The nose of a 7.5 kg robotic mower rolls on one swivelling wheel, 80 mm across and 44 mm wide, which this fork holds. The datum is the fork's top face on the vertical swivel axis, where the shoulder of a steel stem bears, 12 mm across flats, with an M6 thread passing down to a lock nut 7 mm high. The wheel's M8 axle lies 52 mm below and 20 mm behind that point, and its bearings and spacers make a stack 50 mm wide. The chassis floor is 8 mm above the datum. Allow for 75 N upward in a bump and 40 N sideways at the ground, in wet grass. Production is 30,000 a year.

A single bent strip can hold both ends of the axle, so the fork is stamped from DC01 sheet in a progressive die and then zinc plated against the wet.

The sheet is 2.28 mm thick and the crown 28 mm wide. The worst case is both loads at once. 40 N at the ground, 92 mm below the crown, gives 1,840 N mm on each side of the stem, and the bump adds up to 37.5 × 26 = 980 N mm. Across the 6.2 mm stem hole the section modulus is 21.8 × 2.28² / 6 = 18.9 mm³, so the stress is about 149 MPa. That is above the 140 MPa at which the softest DC01 yields, but the stem's shoulder and nut clamp the crown there. At the shoulder's edge, 6 mm out, the crown has its full width and sees about 107 MPa.

The legs stand 50 mm apart inside, so the bearing stack clamps between them and ties them together. The wheel has 3 mm free at each side. The legs lean back to bring the axle 20 mm behind the stem, which makes the wheel trail. Their ends are rounded by 11 mm about the 8.2 mm axle holes, so no corner catches the grass.

The model, in build123d:

```python
"""Caster fork. Its origin is on the stem's axis, in the top of the crown."""

from itertools import pairwise
from build123d import *

TRAIL = 20
CASTER_R = 40
FORK_T, FORK_GAP, FORK_TOP, FORK_BEND, FORK_HALF, FORK_EYE = 2.28, 50, 92, 2.5, 14, 11
FORK_STEM_HOLE, FORK_AXLE_HOLE = 6.2, 8.2


def outline(corners):
    """A closed face through corners; a list among them is a smooth run, and a third number is a corner's radius."""
    runs = [[Vector(p[:2]) for p in (item if isinstance(item, list) else [item])] for item in corners]
    edges = []
    for run, following in pairwise([*runs, runs[0]]):
        edges += [Edge.make_spline(run)] if len(run) > 1 else []
        edges += [Edge.make_line(run[-1], following[0])] if run[-1] != following[0] else []
    face = Face(Wire(edges))
    for *corner, radius in (item for item in corners if isinstance(item, tuple) and len(item) == 3):
        face = face.fillet_2d(radius, [face.vertices().sort_by_distance(corner)[0]])
    return face


def fork_leg():
    """Knees and toes of a fork leg, as (y, z), before the toes are rounded to its eye."""
    knee, toe = -FORK_T - FORK_BEND - 3, CASTER_R - FORK_TOP - FORK_EYE
    return [(-FORK_HALF, knee), (TRAIL - 8, toe), (TRAIL + 18, toe), (FORK_HALF, knee)]


gap, t, leg = FORK_GAP / 2, FORK_T, fork_leg()
with BuildPart() as fork:
    with BuildSketch(Plane.XZ):
        with Locations((0, -50)):
            RectangleRounded(2 * (gap + t), 100, FORK_BEND + t)
        with Locations((0, -50 - t)):
            RectangleRounded(2 * gap, 100, FORK_BEND, mode=Mode.SUBTRACT)
    extrude(amount=50, both=True)
    with BuildSketch(Plane.YZ) as side:
        add(outline([(-FORK_HALF, 1), *leg, (FORK_HALF, 1)]))
        fillet(side.vertices().group_by(Axis.Y)[0], FORK_EYE)
        with Locations((TRAIL, CASTER_R - FORK_TOP)):
            Circle(FORK_AXLE_HOLE / 2, mode=Mode.SUBTRACT)
    extrude(amount=40, both=True, mode=Mode.INTERSECT)
    Cylinder(FORK_STEM_HOLE / 2, 10, mode=Mode.SUBTRACT)

result = fork.part
```
